- Holds the worm and wheel of a right-angle reducer at 150 ± 0.05 mm centres, and their oil.
- Datum: wheel axis at mid-width; x toward the input, y along the wheel axis, z up.
- Worm axis at z = 150. Bearing cups 100 x 23, outer faces at x = ±162. Input seal 72 x 8, outer face at x = 190.
- Rear cap seats at x = -171.5: 148 across, 18 thick, spigot 99.94, four M10 on 122 at 45°.
- Side covers carry the reducer's feet, two soles each, and seat at y = ±71.5: 320 across, spigots 261.94, four M12 on 286 at 45°. One 10 mm dowel each at z = -58.2; x = -130.6 on the -y side, +130.6 on the +y side.
- A 3 mm O-ring seals each spigot. Shims, 0.5 mm in all, lie between the housing's seat and the cap, and likewise under each cover.
- The 259 mm wheel enters sideways.
- Thrust: 17.4 kN along the worm, both ways.
- Oil to z = 126, up to 115 °C; G3/8 ports.
- 2,000 a year.

The case must keep two crossed axes true while hot, and it has closed oil spaces. Cast iron, sand cast round cores, gives both; the two axes are then bored in one clamping.

A 306 mm drum with an 8 mm wall surrounds the wheel. Its 262 mm side openings let the wheel through with 1.5 mm all round. An eight-sided tunnel across the top widens into two round heads for the bearings.

The front cup rests on a shoulder between 90 and 100 mm diameter. Three 20 mm windows cut through it feed oil to the bearing and seal, and give a puller its grip. About 1,190 mm² of seat remains, so 17.4 kN presses with 15 MPa.

Bosses 28 mm across keep the cover screws' threads blind, so oil cannot creep along them. The O-ring glands are steps at the mouths of the bores, open to the cutter. Four fins on each side of the drum's lower half add cooling surface beside the oil.

The part in CadQuery (millimetres):

```python
"""Housing."""

from math import cos, radians, sin, tan
import cadquery as cq

CENTRES = 150
CUP_D = 100
TAPER_W = 30
IN_SEAL_D = 72
IN_SEAL_W = 8
SEAL_ROOM = 0.5
GLAND_W = 3.6
GLAND_DEPTH = 2.4
PORT_D = 16.66
PORT_DEPTHS = (22, 25)
COVER_M = 12
CAP_M = 10
TAP_DRILL, TAP_DEPTH, DRILL_DEPTH = {10: 8.5, 12: 10.2, PORT_D: 15.25}, 24, 29
DOWEL_TIGHT = 9.98
LEAF, FINE_LEAF = 0.2, 0.05  # shims, added or left out to set the end play and to centre the wheel
SHIM = 2 * LEAF + 2 * FINE_LEAF
DRAFT = 1
WALL = 8
FILLET = 3
EDGE = 0.5  # chamfer on the cut edges that a hand meets
DRUM_D, FLANGE_D, COVER_ROOM_D, OPENING_D, DRUM_W, ROOM_W, HOUSING_W = 306, 320, 326, 262, 112, 116, 143
TUNNEL_L, TUNNEL_W, TUNNEL_H, ROOF_W, CHEEK_H = 206, 140, 142, 84, 62
HEAD_D, HEAD_W, END_X = 178, 170, 190
FIN_Y, FIN_T, FIN_TOE, FIN_TOP = (-43, -17, 17, 43), 8, (123, -147), (148, -30)
BOLT_CIRCLE, BOLT_BOSS_D, BOLT_BOSS_Y = 286, 28, 34  # bosses keep the tapped holes blind
DOWEL_ANGLE, DOWEL_DEPTH = 204, 23  # a dowel in each side holds the four soles in one plane
SHOULDER_X, ABUTMENT_D, THROAT_D, END_WALL, CUP_BOSS_D, POCKET_D = 132, 90, 66, 16, 118, 147
CUP_X = SHOULDER_X + TAPER_W
OILWAY_W, OILWAY_L = 20, 14  # three windows behind the front cup feed it and the seal, and take a puller's jaws
PAD_D, PAD_BASE_D, PAD_H, PAD_X, PAD_R = 28, 48, 24, 152, HEAD_D / 2 + 1
X_DIR, Y_DIR, Z_DIR = cq.Vector(1, 0, 0), cq.Vector(0, 1, 0), cq.Vector(0, 0, 1)
VENT = cq.Vector(0, 1, 1).normalized()
PORTS = {"Breather": cq.Plane(VENT * PAD_R + cq.Vector(PAD_X, 0, CENTRES), X_DIR, VENT),  # also the filler; the cup's boss screens it from spray
         "Level plug": cq.Plane(cq.Vector(PAD_X, 86, 126), X_DIR, Y_DIR),  # the worm's thread, rollers and seal lip dip in the oil
         "Drain plug": cq.Plane(cq.Vector(-6, 0, -161), Y_DIR,
                                cq.Vector(-sin(radians(20)), 0, -cos(radians(20))))}  # leans out for the key
EYE_M, EYES = 10, [cq.Plane(cq.Vector(x, 0, CENTRES + PAD_R), X_DIR, Z_DIR)
                   for x in (-PAD_X, PAD_X)]  # blind threads for the fitter's DIN 580 eye bolts
RIM_Z = 22
CAP_D = 148
CAP_T = 18
CAP_CIRCLE = 122
CAP_X = END_X - CAP_T
DRUM_PLANE = cq.Plane.named("XZ")
WORM_PLANE = cq.Plane(cq.Vector(0, 0, CENTRES), Y_DIR, X_DIR)
BOLT_ANGLES = (45, 135, 225, 315)
JOINT_FACES = [cq.Plane(cq.Vector(0, way * HOUSING_W / 2, 0), cq.Vector(-way, 0, 0), cq.Vector(0, way, 0)) for way in (-1, 1)]
CAP_FACE = cq.Plane(cq.Vector(SHIM - CAP_X, 0, CENTRES), Y_DIR, cq.Vector(-1, 0, 0))
SEATS = [(JOINT_FACES, COVER_ROOM_D, OPENING_D, HOUSING_W, BOLT_CIRCLE, COVER_M),
         ([CAP_FACE], CAP_D + 1, CUP_D, CAP_X - SHIM + CUP_X, CAP_CIRCLE, CAP_M)]
MOUTH_L, MOUTHS = 1.2, [(WORM_PLANE, END_X, IN_SEAL_D), (CAP_FACE, -GLAND_W, CUP_D)]  # lead-ins for seal and rear cup


def turned(plane, *corners):
    """A solid about the plane's normal through corners (diameter, z) or (diameter, z, fillet radius)."""
    points = [(d / 2, z) for d, z, *_ in corners]
    section = cq.Sketch().polygon([*points, points[0]])
    for d, z, radius in (c for c in corners if len(c) == 3):
        section = section.vertices(cq.selectors.NearestToPointSelector((d / 2, z))).fillet(radius).reset()
    return (
        cq.Workplane(cq.Plane(plane.origin, plane.xDir, plane.yDir * -1))
        .placeSketch(section)
        .revolve(360, (0, 0), (0, 1))
    )


def both_ends(*corners):
    """The corners, followed by their mirror image in z = 0."""
    return [*corners, *[(d, -z, *radius) for d, z, *radius in reversed(corners)]]


def tunnel(inset, half_length):
    """The eight-sided worm tunnel, which flares at 45 degrees into two round heads with flat sides."""
    ridge = (0, TUNNEL_H / 2 + ROOF_W / 2 * tan(radians(DRAFT)))  # draft on the roof
    half = [*both_ends((ROOF_W / 2, -TUNNEL_H / 2), (TUNNEL_W / 2, -CHEEK_H / 2)), ridge]
    outline = [*half, *[(-y, -z) for y, z in half]]
    sections = []
    for x in (-END_X - WALL, -TUNNEL_L / 2, TUNNEL_L / 2, END_X + WALL):
        section = cq.Wire.makePolygon([cq.Vector(x, y, CENTRES + z) for y, z in outline], close=True)
        if grow := abs(x) - TUNNEL_L / 2 - inset:
            section = section.offset2D(grow, "intersection")[0]
        sections.append(section)
    heads = (
        cq.Workplane(WORM_PLANE)
        .cylinder(2 * half_length, HEAD_D / 2 - inset)
        .intersect(cq.Workplane(WORM_PLANE).box(HEAD_W - 2 * inset, 2 * HEAD_D, 2 * half_length))
    )
    return cq.Workplane(obj=cq.Solid.makeLoft(sections, True)).intersect(heads)


def housing_body():
    """The outside of the housing: flanged drum, tunnel, fins, and pads for plugs and eye bolts."""
    body = turned(DRUM_PLANE, (DRUM_D + 1, 0),
                  *both_ends((DRUM_D, DRUM_W / 2, FILLET), (FLANGE_D, DRUM_W / 2), (FLANGE_D - 1, HOUSING_W / 2),
                             (0, HOUSING_W / 2)))
    body = body.union(tunnel(0, END_X))
    for y in FIN_Y:
        body = body.union(
            cq.Workplane("XZ", origin=(0, y + FIN_T / 2, 0))
            .polyline([FIN_TOE, FIN_TOP, *[(-x, z) for x, z in (FIN_TOP, FIN_TOE)]])
            .close()
            .extrude(FIN_T)
        )
    # the long arcs where the fins' sides meet the drum
    body = (
        body.edges("%CIRCLE")
        .filter(lambda edge: FIN_T < abs(edge.Center().y) < DRUM_W / 2 - WALL and edge.Length() > 2 * FIN_T)
        .fillet(FILLET)
    )
    for plane in (*PORTS.values(), *EYES):
        body = body.union(turned(plane, (0, 0), (PAD_D, 0), (PAD_BASE_D, -PAD_H), (0, -PAD_H)))
    return body


def housing_room():
    """The cored oil room, with bosses for screws and dowels, and a way through and a lead-in for the front bearing."""
    room = tunnel(WALL, SHOULDER_X).edges().fillet(FILLET)
    room = room.union(turned(WORM_PLANE, (CUP_BOSS_D, SHOULDER_X - 1), (POCKET_D, SHOULDER_X - 1),
                             (POCKET_D - 2, END_X - END_WALL, FILLET), (CUP_BOSS_D + 2, END_X - END_WALL, FILLET)))
    room = room.cut(  # a rib under the front eye bolt
        cq.Workplane("XY", origin=(SHOULDER_X, 0, CENTRES))
        .box(END_X, BOLT_BOSS_D, HEAD_D, centered=(False, True, False))
    )
    room = room.union(
        cq.Workplane(WORM_PLANE)
        .workplane(offset=END_X - END_WALL)
        .polarArray(CUP_D / 2, -90, 360, 3)
        .rect((CUP_BOSS_D + POCKET_D) / 2 - CUP_D, OILWAY_W)
        .extrude(-OILWAY_L)
    )
    for side in ("XZ", "ZX"):
        room = room.cut(
            cq.Workplane(side).workplane(offset=ROOM_W / 2).circle(COVER_ROOM_D / 2 + WALL).extrude(HEAD_W)
        )
    room = room.union(turned(DRUM_PLANE, (DRUM_D - 2 * WALL + 1, 0),
                             *both_ends((DRUM_D - 2 * WALL, ROOM_W / 2, WALL), (0, ROOM_W / 2))))
    centre, radius = BOLT_CIRCLE / 2, BOLT_BOSS_D / 2
    for face in JOINT_FACES:
        for angle in (*BOLT_ANGLES, DOWEL_ANGLE):
            room = room.cut(
                cq.Workplane(face)
                .transformed(rotate=(0, 0, angle), offset=(0, 0, BOLT_BOSS_Y - HOUSING_W / 2))
                .moveTo(centre, radius)
                .threePointArc((centre - radius, 0), (centre, -radius))
                .lineTo(centre + BOLT_BOSS_D, -radius)
                .lineTo(centre + BOLT_BOSS_D, radius)
                .close()
                .extrude(HEAD_W / 2)
            )
    return room.union(turned(WORM_PLANE, (0, -SHOULDER_X), (CUP_D + 4, -SHOULDER_X), (CUP_D + 4, SHOULDER_X),
                             (ABUTMENT_D, SHOULDER_X + TAPER_W / 2), (ABUTMENT_D, END_X - END_WALL, FILLET),
                             (0, END_X - END_WALL)))


housing = housing_body().cut(housing_room())
for faces, flange_d, bore, depth, bolt_circle, size in SEATS:
    for face in faces:
        housing = (
            housing.copyWorkplane(cq.Workplane(face))
            .circle(flange_d / 2)
            .cutBlind(RIM_Z)
            .moveTo(0, 0)
            .hole(bore, depth)
            .moveTo(0, 0)
            .hole(bore + 2 * GLAND_DEPTH, GLAND_W)
            .polarArray(bolt_circle / 2, BOLT_ANGLES[0], 360, len(BOLT_ANGLES))
            .cboreHole(TAP_DRILL[size], size, TAP_DEPTH, DRILL_DEPTH)
        )
for face in JOINT_FACES:
    housing = (
        housing.copyWorkplane(cq.Workplane(face))
        .polarArray(BOLT_CIRCLE / 2, DOWEL_ANGLE, 360, 1)
        .hole(DOWEL_TIGHT, DOWEL_DEPTH + 1)
    )
housing = (
    housing.copyWorkplane(cq.Workplane(WORM_PLANE).workplane(offset=END_X))
    .cboreHole(THROAT_D, IN_SEAL_D, IN_SEAL_W + SEAL_ROOM, END_WALL)
)
for plane, z, bore in MOUTHS:
    housing = housing.cut(turned(plane, (0, z), (bore + 1, z), (bore, z - MOUTH_L), (0, z - MOUTH_L)))
for port in PORTS.values():
    housing = housing.copyWorkplane(cq.Workplane(port)).cboreHole(TAP_DRILL[PORT_D], PORT_D, *PORT_DEPTHS)
for eye in EYES:
    housing = housing.copyWorkplane(cq.Workplane(eye)).cboreHole(TAP_DRILL[EYE_M], EYE_M, TAP_DEPTH, DRILL_DEPTH)
housing = housing.faces(">Z").edges(cq.selectors.RadiusNthSelector(0)).chamfer(EDGE)
rear, front = housing.faces("<X").val(), housing.faces(">X").val()
housing = housing.newObject(rear.Edges() + front.outerWire().Edges()).chamfer(EDGE)

result = housing
```
